- Sets the height of a 750 mm indexing dial on its turret, so that the dial's underside runs 0.2 mm above a fixed anvil.
- Datum: turret axis and turret face.
- Turret face 160 mm across, with a 70 mm spigot that centres the dial.
- Six M8 screws on a 130 mm circle, the first at 30°; one 6 mm dowel on the same circle at 0°.
- Nominal distance from turret face to dial 2 mm; it varies with the thickness of the machine's table.
- Clamped for life. It passes on 120 N m of peak torque and about 250 N pressing 267 mm from the axis.
- Dry, indoors. 20 a year.

Height is the only thing this piece decides, so it is a flat ring whose thickness, nominally 2 mm, is made up at fitting to suit the table. A single sheet won't do: stock comes at 1.5, 2 and 2.5 mm, so the nearest may be 0.25 mm out, more than the whole 0.2 mm gap. Measure the distance from turret face to dial that gives the gap, then stack a sheet ring and rings of thin 304 shim stock, all cut to this outline and deburred, to within 0.05 mm of it by micrometer.

Stainless 304 needs no coating that would change the thickness, and it does not rust in the joint. The outline and all holes are laser-cut in one go.

The ring covers the full 160 mm face, to give the dial its widest seat against tilting. Flatness matters: a 0.05 mm burr at one edge becomes 0.05 x 750 / 160 = 0.23 mm of run-out at the dial's rim, and eats into the anvil gap. Both faces must be deburred.

The bore is 71 mm, the screw holes 9 mm and the dowel hole 7 mm. All are loose, so spigot and dowel locate the dial and the shim never does.

CAD program (CadQuery, mm):

```python
"""Dial shim."""

import math
import cadquery as cq


def ring(d, number, start=0):
    """Spots on a bolt circle."""
    angles = [math.radians(start + 360 * k / number) for k in range(number)]
    return [(d / 2 * math.cos(a), d / 2 * math.sin(a)) for a in angles]


CLEARANCE = {3: 3.4, 4: 4.5, 5: 5.5, 6: 6.6, 8: 9, 10: 11}  # ISO 273 medium
TURRET_D = 160
SPIGOT_D = 70
DIAL_BOLTS = 130
DIAL_SHIM_T = 2
DIAL_SCREWS = ring(DIAL_BOLTS, 6, 30)
DOWEL_D = 6

# Its thickness is chosen at fitting: it sets the dial 0.2 over the anvil, whatever the table's plate measures
result = (
    cq.Workplane("XY")
    .circle(TURRET_D / 2)
    .circle((SPIGOT_D + 1) / 2)
    .pushPoints(DIAL_SCREWS)
    .circle(CLEARANCE[8] / 2)
    .pushPoints(ring(DIAL_BOLTS, 1))
    .circle((DOWEL_D + 1) / 2)
    .extrude(DIAL_SHIM_T)
)
```
